- Two a winch, 100 a year: both tie the winch's side plates together, and one also keeps the cable guide from turning.
- Datum: the inner face of the left side plate. The right plate's inner face must stand 184 mm from it, parallel.
- Each plate is 10 mm thick, with a 5.5 mm hole on the rod's axis for an M5 x 20 screw from outside.
- The nylon cable guide slides along nearly the whole length on a 10.3 mm bore.
- The cable's 20 N pull tries to turn the guide and presses it sideways on the rod with about 25 N.
- Wet cable runs past; no regular oiling.

Length is what matters here, because the rod's end faces set the distance between the side plates. It is bright 303 stainless bar, faced square to 184 mm. The bar's own surface serves as the slideway, and it needs no plating in the wet.

- 10 mm bar gives the guide 0.3 mm of play.
- Under 25 N at mid-span it bends 25 × 184³ / (48 × 193,000 × 491) = 0.03 mm, well inside that play.
- Each end is tapped M5, 12 mm deep. The screw reaches 10 mm past its plate, so it clamps before it bottoms.
- A 0.5 mm chamfer at each end lets the guide slip on without scraping.

The part in CadQuery (millimetres):

```python
"""Guide rod."""

import cadquery as cq

PITCH = {2: 0.4, 2.5: 0.45, 3: 0.5, 4: 0.7, 5: 0.8, 10: 1.5}  # metric coarse
FRAME_HALF = 92
ROD_D = 10


def end_taps(body, d, depth):
    """Blind tapped holes in both ends of a piece that stands on z = 0; the tap drill goes three pitches deeper."""
    for end in ("<Z", ">Z"):
        body = (
            body.faces(end)
            .workplane(origin=(0, 0, 0))
            .cboreHole(d - PITCH[d], d, depth, depth + 3 * PITCH[d])
        )
    return body


rod = (
    cq.Workplane("XY")
    .circle(ROD_D / 2)
    .extrude(2 * FRAME_HALF)
    .faces("<Z or >Z")
    .edges()
    .chamfer(0.5)
)

result = end_taps(rod, 5, 12)
```
